When a scissor tong is set down on a steel box, a pad under each jaw lands on the box's rim and slides along it, pushing the jaw open. The jaw is 230 mm long. Its underside slopes down outwards at 26° to an upright wall, whose inner face is 158 mm from the tong's centre plane. At 150 mm from that plane the underside is 35.6 mm above the rim's top when the jaw is closed, and the pad must then stay clear of the rim. The jaw's 4 mm sheet has four 6.6 mm holes, in rows 116 and 136 mm from the centre plane, 170 mm apart lengthwise. Each pad carries about 60 N at rest and lands at up to 0.5 m/s, on oily galvanised steel. Make 200 a year.

Sliding on a steel rim without grease or scratching asks for a smooth, tough plastic: acetal. The section is constant, so pads are sawn to 226 mm from a bevelled strip, 2 mm short of the jaw at each end.

Thickness decides when the pad touches. At 27 mm it takes up 30 mm of the 35.6 mm height on the slope, which leaves 5.6 mm at that point. The rim is thus free while the box hangs, and the pad meets it soon after the box stands.

The strip is 57 mm wide at the jaw and 70 mm at the sliding face. The bevel makes the outer end upright, parallel to the jaw's wall and about 4 mm from it, so the sliding face reaches out over the rim.

Four blind M6 threads, 14 mm deep, leave the sliding face unbroken.

CAD program (CadQuery, mm):

```python
"""Landing pad, drawn level: the face against the jaw is at z = 0 and the sliding face below it.
y runs outward along the jaw's slope, from the pad's upper inner edge, 102.7 mm from the tong's centre plane; x = 0 is the middle of the jaw's length."""

import cadquery as cq

BOTH = (-1, 1)
PITCH = 1  # M6
JAW_L = 230
PAD_W = 57
PAD_T = 27
PAD_L = JAW_L - 4
PAD = [(0, 0), (0, -PAD_T), (PAD_W + 13, -PAD_T), (PAD_W, 0)]
PAD_SCREWS = [(side * 85, s) for side in BOTH for s in (15, 37)]


def tapped_hole(d, depth):
    """The cutter for a blind tapped hole that goes down from z = 0."""
    r, core = d / 2, (d - PITCH) / 2
    floor = depth + 3 * PITCH
    return (
        cq.Workplane("XZ")
        .polyline([(0, 0), (r, 0), (r, -depth), (core, -depth), (core, -floor), (0, -floor - 0.6 * core)])
        .close()
        .revolve(360, (0, 0), (0, 1))
        .val()
    )


screw_hole = tapped_hole(6, 14)
screw_holes = cq.Workplane("XY").pushPoints(PAD_SCREWS).eachpoint(lambda loc: screw_hole.moved(loc))

pad = cq.Workplane("YZ").polyline(PAD).close().extrude(PAD_L / 2, both=True).cut(screw_holes)

result = pad
```
